The hub turns a switch rotor and makes the lever click into off and 45 degrees either side. The contacts touch from 26 degrees; it must tip over before that, falling back to off short of the tipping point and running home past it.

Datum: shaft axis and the underside of the closing bracket, Z inward. Room: 20 mm radius, 8 mm deep. Two opposed rollers, 9 mm across and 5.1 long, press inward with about 105 to 210 N on 16.5 mm arms pivoted 26 mm from the axis. They run at Z 0.15 to 5.25; behind them their arms come within 15.8 mm of the axis. At Z 8 the rotor has a cross-shaped socket, 4.5 deep: arms 7.2 wide, one 23.2 long, the other 21.7 and set 1.5 off centre. In off its longer arm points at the rollers' pivots, and the rollers lie 39 degrees clockwise of these, seen from the bracket. Through a 24.8 mm hole in the bracket comes the drive sleeve, whose foot has four round lobes in line with the cross, 24.2 mm over them; the lobes have a radius of 4.6 mm and the flutes between them 5. An M4 screw, 1.5 mm off centre along the shorter arm, holds it and reaches 5.3 mm into the hub. Torque 13 Nm, 25,000 operations, 50,000 hubs a year.

Every feature runs along the shaft and there are only a few levels, so the hub can be pressed and sintered in steel; the off-centre M4 hole is drilled and tapped afterwards. The star is hardened where the rollers run.

The star is 5.2 mm thick. It guides the roller centres at 21 mm from the axis in off, 18.5 in the closed positions, and over the rounded crests at about 23.8, placed about 16 degrees from off (15 before rounding). The contacts are still open there, so the springs decide which way the hub goes before any copper touches. Crests are rounded to 1 mm.

Behind the star a 27.6 mm disc brings the body to 7.7 mm. Its cross, 4.2 mm high, fits the rotor one way only. If just two of its arms carry the 13 Nm, at about 7.5 mm radius on 8 × 4.2 mm, they press the rotor with 26 MPa. The sleeve's foot sits in a fluted socket 6 mm deep, so the lobes take the torque and the screw only holds.

The part in FreeCAD (millimetres):

```python
"""Drive hub. Z runs inward as in the brief, but the bracket's underside is at Z -63.1."""

from math import acos, cos, degrees, radians, sin, sqrt

import FreeCAD as App
import Part
from FreeCAD import Vector

THROW = 45  # from 0 to either closed position
FIT = 0.1
SEAT = 0.15
END = 63.1
DETENT_H = 8
STUD_AT = 26
DOG_L, DOG_W, DOG_H, DOG_SHIFT = 23, 7, 4.2, 1.5  # the hub's cross goes into the rotor one way only
ON_R, OFF_R, CREST_R, CREST_ANGLE, FLANK_R = 18.5, 21, 24.6, 15, 18  # the path of a roller's centre round the cam
CAM_T = 5.2
CREST_TIP = 1
BACK_D = 27.6
CAM_FACE, HUB_BACK = SEAT - END, DETENT_H - SEAT - END
ROLLER_D = 9
ROCKER_ARM = 16.5
LOBE_D = 24.2
LOBE_R = 4.6
FLUTE_R = 5
SOCKET_H = 6
SCREW_D = 4
SCREW_AT = (0, 1.5)


def polar(r, angle):
    return Vector(r * cos(radians(angle)), r * sin(radians(angle)), 0)


def arc(centre, r, a, b):
    """The short arc from a to b."""
    middle = centre + ((a - centre) + (b - centre)).normalize() * r
    return Part.Arc(a, middle, b).toShape()


def dog(play):
    length, width = DOG_L + 2 * play, DOG_W + 2 * play
    height = DOG_L - DOG_SHIFT + 2 * play
    bar = Part.makeBox(length, width, DOG_H, Vector(-length / 2, -width / 2, HUB_BACK))
    cross_bar = Part.makeBox(width, height, DOG_H, Vector(DOG_SHIFT - width / 2, -height / 2, HUB_BACK))
    cross = bar.fuse(cross_bar).removeSplitter()
    return cross.makeFillet(1, [e for e in cross.Edges if e.BoundBox.ZLength > DOG_H / 2])


def four_lobes(crown, flank, bottom):
    """A face of eight arcs, from the crown of a lobe, the point where it turns into a flute."""
    points = [App.Rotation(Vector(0, 0, 1), 90 * k).multVec(p)
              for k in range(4) for p in (crown, flank, bottom, Vector(flank.y, flank.x, 0))]
    return Part.Face(Part.Wire([Part.Arc(*(points[(k + n) % 16] for n in range(3))).toShape()
                                for k in range(1, 16, 2)]))


def clover(inset):
    """The fluted section of the sleeve, inset from its outside."""
    lobe = polar(LOBE_D / 2 - LOBE_R, 0)
    flute = polar(lobe.x / sqrt(2) + sqrt((LOBE_R + FLUTE_R)**2 - lobe.x**2 / 2), 45)
    flank = lobe + (flute - lobe).normalize() * (LOBE_R - inset)
    return four_lobes(polar(LOBE_D / 2 - inset, 0), flank, polar(flute.Length - FLUTE_R - inset, 45))


def roller_at(r, turn=0):
    """Where the arm pivoted on +Y holds its roller at r from the shaft, as seen from a cam that is turned back by turn."""
    return polar(r, 90 + turn + degrees(acos((STUD_AT**2 + r**2 - ROCKER_ARM**2) / (2 * STUD_AT * r))))


def flank_centre(a, b):
    """The centre of the flank from a to b, on the shaft's side."""
    chord = b - a
    inward = Vector(-chord.y, chord.x, 0).normalize()
    return (a + b) * 0.5 + inward * sqrt(FLANK_R**2 - (chord.Length / 2)**2)


def star():
    """A roller's radius inside the path of its centre: notches for 0 and for the closed positions, with a crest between each two."""
    stations = ((OFF_R, 0), (CREST_R, CREST_ANGLE), (ON_R, THROW), (CREST_R, 2 * THROW - CREST_ANGLE))
    points = [roller_at(r, turn + quarter) for quarter in range(0, 360, 2 * THROW) for r, turn in stations]
    centres = [flank_centre(a, b) for a, b in zip(points, points[1:] + points[:1])]
    roller_r = ROLLER_D / 2
    flank_r = FLANK_R - roller_r
    edges = []
    for k in range(0, len(points), 2):
        notch, crest = points[k], points[k + 1]
        before, rise, fall = centres[k - 1], centres[k], centres[k + 1]
        following = points[(k + 2) % len(points)]

        # the notch is round about the roller's centre
        notch_start = notch + (before - notch).normalize() * roller_r
        notch_end = notch + (rise - notch).normalize() * roller_r
        next_notch = following + (fall - following).normalize() * roller_r

        # the tip of the crest touches both flanks
        middle = (rise + fall) * 0.5
        reach = sqrt((flank_r - CREST_TIP)**2 - (rise - middle).Length**2)
        tip = middle + (crest - middle).normalize() * reach
        tip_start = rise + (tip - rise).normalize() * flank_r
        tip_end = fall + (tip - fall).normalize() * flank_r

        edges += [
            arc(notch, roller_r, notch_start, notch_end),
            arc(rise, flank_r, notch_end, tip_start),
            arc(tip, CREST_TIP, tip_start, tip_end),
            arc(fall, flank_r, tip_end, next_notch),
        ]
    return Part.Face(Part.Wire(edges))


tapped = True

cam = star().extrude(Vector(0, 0, CAM_T)).translated(Vector(0, 0, CAM_FACE))
back = Part.makeCylinder(BACK_D / 2, HUB_BACK - CAM_FACE, Vector(0, 0, CAM_FACE))
hub = cam.fuse(back).fuse(dog(0)).removeSplitter()
hub = hub.cut(clover(-FIT).extrude(Vector(0, 0, SOCKET_H)).translated(Vector(0, 0, CAM_FACE)))
if tapped:
    hub = hub.cut(Part.makeCylinder(SCREW_D / 2, END, Vector(*SCREW_AT, CAM_FACE)))

result = hub.removeSplitter()
Part.show(result)
```
